We need 3,000 sliding jaws a year for an air gripper that gets rough handling and dust. Each carries a finger and is driven by a sloping hook. Datum: gripper axis at the jaw's sole, y outward, z up, jaw shut.

- Guide: T-slot 27 wide, 12.97 high, neck 14.97, lips chamfered 0.5, body top at z 20.5. A grease port enters at y 5.5, z 7.5. The neck strays by 0.04 either way, so each slot is gauged, in height and at the neck, and takes jaws of its grade. They must hold the rated 0.02 in height and keep at least 0.03 of play at the neck.
- Hook: 3.44 thick, leaning 39° from z, its outer face through y 14.8 at z 7.07, lower parts further out. It spans x -7.25 to 3.5 and z 0.17 to 7.07, and rises 12.6, moving the jaw 10.2. The 14.5 wide driver body follows 7 behind that face.
- A cover lies at z 19.97, out to y 15.25.
- Fingers: M6 at y 23.5 and 43.5 on top, sleeves 9 x 2.1; M5 at x ±6.75, z 5.5 in the end, sleeves 7 x 1.6.

Loads: 1,500 N vertically, 80 N m about y, 60 N m about x; hook pull 1,380 N.

A hook pulling 1,380 N on a thin lip, in dust, calls for a hard skin on a tough core: 16MnCr5, milled soft, case hardened, then ground where it slides.

The section is a T: flange 26.6 x 12.94 mm, neck 14.92 mm, root R0.5. That is one grade of several: flanges are ground to 12.94, 12.95 or 12.96 mm, and necks to 14.90, 14.92, 14.94 or 14.96 mm, to suit the gauged slots. A neck may come out up to 0.005 mm under its grade but never over, since the narrowest slot leaves the smallest grade just 14.93 - 14.90 = 0.03 mm of play. It stands 1.2 mm above the body so that fingers clear it. Inside y 16 it steps down to pass 0.3 mm under the cover.

The hook's groove is open toward -x, so a plain wheel can run through its faces. Behind it stands a lip 3.2 mm thick on a 3.7 mm wall. Near the open end the wall sees 1,380 x 5.1/(7.2 x 3.7²/6) + 1,380/(7.2 x 3.7) = 480 MPa. Its roots are R0.5 and its ends blunt, since thin hardened edges chip.

One inner corner of the flange is cut back 4 mm, which leads the jaw into the slot and keeps the grease port open. Leading edges have 0.4 mm chamfers.

The model, in FreeCAD:

```python
"""Jaw, on its sole as in the brief.

HEIGHT, SLOT_FLOOR, HEAD_Z, HEAD_TOP, COVER_Z, JAW_Z and the z of flank() count from the gripper's foot, 33.53 below the sole.
The wedge, also called the head, is the driver that bears the hook.
"""

import FreeCAD as App
import Part
from FreeCAD import Vector
from math import cos, radians, tan

HEIGHT = 54
EDGE = 0.3  # chamfer on edges and mouths
COAT = 0.03  # hard anodising: half of it grows on each face, so it closes a slot or hole by this much
SLOT_FLOOR = 33.5
SLOT_WIDTH = 27
SLOT_HEIGHT = 13
NECK_WIDTH = 15
GUIDE_PLAY = 0.03
NECK_PLAY = 0.05
GUIDE_LEAD = 0.4  # chamfer on each edge of the jaw that enters the slot or leads in it
ROOT = 0.5  # radius in the loaded corners of hardened pieces, and the chamfer that clears it
TAP_DRILL = {2.5: 2.05, 3: 2.5, 4: 3.3, 5: 4.2, 6: 5}
DRILL_POINT = 140
SLEEVE_D, SLEEVE_DEPTH = 9, 2.1  # H7 seat for a centring sleeve ZBH-9
SMALL_SLEEVE_D, SMALL_SLEEVE_DEPTH = 7, 1.6  # H7 seat for a centring sleeve ZBH-7
SEAT_EDGE = 0.2
WEDGE_ANGLE = 39  # from z
HEAD_HEIGHT = 6.9
HOOK_Y = 14.8  # where the jaw's slope passes the top of the head
HOOK_THICKNESS, LIP_THICKNESS = 3.5, 3.2
HOOK_TIP, LIP_TIP = 3.5, -2.5  # in x, on the +y side
SIDE_PLAY = 0.25
BLUNT = 0.5  # a land where a slope runs out
HEAD_Z = SLOT_FLOOR + 0.2  # the wedge stays over the slot's floor
HEAD_TOP = HEAD_Z + HEAD_HEIGHT
COVER_RECESS = 0.5
COVER_Z = HEIGHT - COVER_RECESS
JAW_Z = SLOT_FLOOR + (COAT + GUIDE_PLAY) / 2
JAW_INNER = 0.5
JAW_STEP, JAW_END = 16, 50
JAW_PROUD = 1.2
JAW_HEIGHT = HEIGHT + JAW_PROUD - JAW_Z
JAW_NOSE_HEIGHT = COVER_Z - 0.3 - JAW_Z  # the part that runs under the cover
JAW_NECK = NECK_WIDTH - COAT - NECK_PLAY
FLANGE_WIDTH, FLANGE_HEIGHT = SLOT_WIDTH - 0.4, SLOT_HEIGHT - COAT - GUIDE_PLAY
FLANGE_CORNER = 4  # leads the jaw in, and keeps the grease port open
WAY_X = 8.5  # the way for the wedge's middle reaches so far across
RELIEF_X, RELIEF = -7, 1.2  # beyond the hook the slope steps back, for the cutter's shank
LIP_TOP, LIP_FOOT, FLANGE_LAND = JAW_NOSE_HEIGHT - 1.3, 0.8, 1.5  # the lip and the flange end blunt
FINGER_Y, FINGER_PITCH, FINGER_THREAD = 23.5, 20, 6
FINGER_THREAD_DEPTH, FINGER_DRILL_DEPTH = 10, 12.5
END_PITCH, END_Z, END_THREAD = 13.5, 5.5, 5
END_THREAD_DEPTH, END_DRILL_DEPTH = 10, 12.5
FINGER_HOLES = [(0, FINGER_Y), (0, FINGER_Y + FINGER_PITCH)]
END_HOLES = [(-END_PITCH / 2, END_Z), (END_PITCH / 2, END_Z)]


def point_length(d):
    """How far a drill's point runs ahead of its full diameter."""
    return d / 2 / tan(radians(DRILL_POINT / 2))


def polygon_face(points):
    """The flat face inside a closed row of points."""
    return Part.Face(Part.makePolygon(points + points[:1]))


def hole(*steps, mouth):
    """The room of a stepped hole that runs down from z = 0: steps are (diameter, depth), mouth is its chamfer."""
    outline, top = [(0, 0), (steps[0][0] / 2 + mouth, 0)], mouth
    for d, depth in steps:
        outline += [(d / 2, -top), (d / 2, -depth)]
        top = depth
    outline.append((0, -top - point_length(steps[-1][0])))
    return polygon_face([Vector(x, 0, z) for x, z in outline]).revolve(Vector(0, 0, 0), Vector(0, 0, 1), 360)


def flank(z, behind=0):
    """The y, at height z with the jaws shut, of a plane that lies `behind` the jaw's slope, toward the axis."""
    return HOOK_Y + (HEAD_TOP - z) * tan(radians(WEDGE_ANGLE)) - behind / cos(radians(WEDGE_ANGLE))


def across_slope(origin_z):
    """The plane of a hook's section, for a piece whose origin stands at origin_z: its y points from the jaw's slope toward the axis."""
    return App.Placement(Vector(0, HOOK_Y, HEAD_TOP - origin_z), App.Rotation(Vector(1, 0, 0), 180 + WEDGE_ANGLE))


def blunt_ends():
    """Three cuts from the jaw's open side, as corners (y, z) and the x that they reach: the nose with the lip's top, the lip's foot, and the flange."""
    nose, top, root = flank(JAW_Z + JAW_NOSE_HEIGHT - BLUNT), JAW_HEIGHT, HOOK_TIP + SIDE_PLAY - ROOT
    foot, toe = flank(JAW_Z + LIP_FOOT, HOOK_THICKNESS), LIP_FOOT / tan(radians(WEDGE_ANGLE))
    land = flank(JAW_Z + FLANGE_HEIGHT - FLANGE_LAND, -RELIEF)
    return [
        ([(0, LIP_TOP), (nose, LIP_TOP), (nose, top), (0, top)], root),
        ([(foot - toe, 0), (foot + toe, 0), (foot + toe, 2 * LIP_FOOT)], root),
        ([(0, FLANGE_HEIGHT - FLANGE_LAND), (land, FLANGE_HEIGHT - FLANGE_LAND), (land, FLANGE_HEIGHT - GUIDE_LEAD), (land + GUIDE_LEAD, FLANGE_HEIGHT), (0, FLANGE_HEIGHT)], RELIEF_X - RELIEF),
    ]


# T-section, stepped down where it runs under the top cover
length = JAW_END - JAW_INNER
flange = Part.makeBox(FLANGE_WIDTH, length, FLANGE_HEIGHT, Vector(-FLANGE_WIDTH / 2, JAW_INNER, 0))
neck = Part.makeBox(JAW_NECK, length, JAW_HEIGHT, Vector(-JAW_NECK / 2, JAW_INNER, 0))
jaw = flange.fuse(neck).removeSplitter()
roots = [
    e for e in jaw.Edges
    if abs(e.CenterOfMass.z - FLANGE_HEIGHT) < 0.01 and abs(abs(e.CenterOfMass.x) - JAW_NECK / 2) < 0.01
]
jaw = jaw.makeFillet(ROOT, roots)
jaw = jaw.cut(Part.makeBox(FLANGE_WIDTH, 2 * JAW_STEP, JAW_HEIGHT, Vector(-FLANGE_WIDTH / 2, -JAW_STEP, JAW_NOSE_HEIGHT)))
corner = polygon_face([
    Vector(FLANGE_WIDTH / 2 - FLANGE_CORNER, JAW_INNER, 0),
    Vector(FLANGE_WIDTH / 2, JAW_INNER, 0),
    Vector(FLANGE_WIDTH / 2, JAW_INNER + FLANGE_CORNER, 0),
])
jaw = jaw.cut(corner.extrude(Vector(0, 0, FLANGE_HEIGHT)))

# Lead-ins round both ends, the sole, the flange and the top
lead_edges = []
for e in jaw.Edges:
    box, center = e.BoundBox, e.CenterOfMass
    on_flange = box.ZLength < 0.01 and abs(center.x) > NECK_WIDTH * 0.75
    on_inner = box.YMax < JAW_INNER + 0.01 and center.z < JAW_NOSE_HEIGHT - EDGE and center.x < WAY_X + EDGE
    on_top = box.ZMin > JAW_HEIGHT - 0.01
    on_end = box.YMin > JAW_END - 0.01
    if on_flange or on_inner or on_top or on_end:
        lead_edges.append(e)
jaw = jaw.makeChamfer(GUIDE_LEAD, lead_edges)

# Sloping groove for the hook, the lip behind it, and the way for the wedge's middle, all open toward -x
floor, way = HOOK_TIP + SIDE_PLAY, HOOK_THICKNESS + LIP_THICKNESS
section = [
    (-FLANGE_WIDTH, -RELIEF), (RELIEF_X - RELIEF, -RELIEF), (RELIEF_X, 0), (floor, 0), (floor, HOOK_THICKNESS),
    (LIP_TIP + ROOT, HOOK_THICKNESS), (LIP_TIP, HOOK_THICKNESS + ROOT), (LIP_TIP, way), (WAY_X, way),
    (WAY_X, JAW_HEIGHT), (-FLANGE_WIDTH, JAW_HEIGHT),
]
groove = polygon_face([Vector(x, y, -JAW_HEIGHT) for x, y in section]).extrude(Vector(0, 0, 2 * JAW_HEIGHT))
roots = [
    e for e in groove.Edges
    if e.BoundBox.ZLength > JAW_HEIGHT and e.CenterOfMass.x > 0 and e.CenterOfMass.y < way + ROOT
]
groove = groove.makeFillet(ROOT, roots)
groove.Placement = across_slope(JAW_Z)
jaw = jaw.cut(groove)
for corners, x in blunt_ends():
    jaw = jaw.cut(polygon_face([Vector(x, y, z) for y, z in corners]).extrude(Vector(-FLANGE_WIDTH, 0, 0)))

# Threads and sleeve seats for the fingers, on top and in the end
for x, y in FINGER_HOLES:
    room = hole((SLEEVE_D, SLEEVE_DEPTH), (FINGER_THREAD, FINGER_THREAD_DEPTH), (TAP_DRILL[FINGER_THREAD], FINGER_DRILL_DEPTH), mouth=SEAT_EDGE)
    room.Placement = App.Placement(Vector(x, y, JAW_HEIGHT), App.Rotation())
    jaw = jaw.cut(room)
for x, z in END_HOLES:
    room = hole((SMALL_SLEEVE_D, SMALL_SLEEVE_DEPTH), (END_THREAD, END_THREAD_DEPTH), (TAP_DRILL[END_THREAD], END_DRILL_DEPTH), mouth=SEAT_EDGE)
    room.Placement = App.Placement(Vector(x, JAW_END, z), App.Rotation(Vector(1, 0, 0), -90))
    jaw = jaw.cut(room)

result = jaw.removeSplitter()
Part.show(result)
```
